Background: in a servo's gear train, this wheel takes the drive from one pinion and passes it to another on which it is pressed. Heights are from the face where it seats on that second pinion.

- Driving pinion: 11 teeth, module 0.4, 20°, shift +0.3, hardened steel, 9.2 mm away, face from -0.4 to 2.0 mm.
- Seat: the second pinion's end, turned to 5.53 mm across its eleven teeth and 2.0 mm long.
- Torque: 0.85 N·m at stall, 177 rpm.
- Other wheels pass underneath at -0.4 mm; a fixed boss begins at 2.4 mm.
- A 6.6 mm shaft collar stands 11.0 mm from the axis.
- Little backlash is wanted. 100,000 a year.

Centres of 9.2 mm at module 0.4 leave 35 teeth opposite the pinion's eleven. A shift of -0.3 balances the pinion's and keeps the tips at 14.56 mm, which clears the collar by 0.4 mm.

At stall the teeth carry 0.85 N·m / 7 mm = 121 N. A 2.0 mm face, the length of the seat, makes that 121 / (2.0 × 0.4) × about 3 = 450 MPa, so the wheel is 420 stainless steel, hardened.

It is a plain disc, so a hob can cut straight through, which is more accurate than moulding and allows the teeth to be thinned by only 0.03 mm. The bore is ground to 5.5 mm after hardening, giving a 0.03 mm press on the pinion. That joint must hold 0.85 N·m / 2.75 mm = 309 N at its rim, which needs a test. A shallow recess, 6.8 mm across, surrounds the bore on the upper face.

The part in CadQuery (millimetres):

```python
"""Third wheel."""

import math
import cadquery as cq

STAGES = [
    (0.25, 10, 60, 0.4, -0.4, 0, 0.05),
    (0.3, 11, 50, 0.35, -0.2, 0.01, 0.03),
    (0.4, 11, 35, 0.3, -0.3, 0.01, 0.03),
    (0.5, 11, 33, 0.3, -0.3, 0.01, 0.01),
]
PRESSURE_ANGLE, ROOT_ROUND = 20, 0.2  # the round's height is in modules
WHEELS = [dict(module=m, teeth=z, shift=x, backlash=j) for m, _, z, _, x, _, j in STAGES]
THIRD_WHEEL_H = 2
THIRD_SEAT_D = 5.5
THIRD_RECESS_D, THIRD_RECESS_H = 6.8, 0.05


def tip_d(gear):
    return gear["module"] * (gear["teeth"] + 2 + 2 * gear["shift"])


def polar(radius, angle):
    return radius * math.cos(angle), radius * math.sin(angle)


def involute_teeth(gear):
    """A spur gear's outline, with a tooth on +x."""
    module, teeth, angle = gear["module"], gear["teeth"], math.radians(PRESSURE_ANGLE)
    pitch_r, tip_r = module * teeth / 2, tip_d(gear) / 2
    base_r, root_r = pitch_r * math.cos(angle), tip_r - 2.25 * module
    thickness = module * (math.pi / 2 + 2 * gear["shift"] * math.tan(angle)) - gear["backlash"]

    def half(radius):
        local = math.acos(min(base_r / radius, 1))
        return thickness / (2 * pitch_r) + math.tan(angle) - angle - math.tan(local) + local

    foot_r = root_r + ROOT_ROUND * module
    radii = [foot_r + (tip_r - foot_r) * k / 5 for k in range(6)]
    step = 2 * math.pi / teeth
    outline = cq.Workplane("XY").moveTo(*polar(foot_r, -half(foot_r)))
    for a in (k * step for k in range(teeth)):
        outline = (
            outline
            .spline([polar(r, a - half(r)) for r in radii[1:]], includeCurrent=True)
            .threePointArc(polar(tip_r, a), polar(tip_r, a + half(tip_r)))
            .spline([polar(r, a + half(r)) for r in reversed(radii[:-1])], includeCurrent=True)
            .threePointArc(polar(root_r, a + step / 2), polar(foot_r, a + step - half(foot_r)))
        )
    return outline.close()


result = (
    involute_teeth(WHEELS[2])
    .extrude(THIRD_WHEEL_H)
    .faces(">Z")
    .workplane(origin=(0, 0, THIRD_WHEEL_H))
    .cboreHole(THIRD_SEAT_D, THIRD_RECESS_D, THIRD_RECESS_H)
)
```
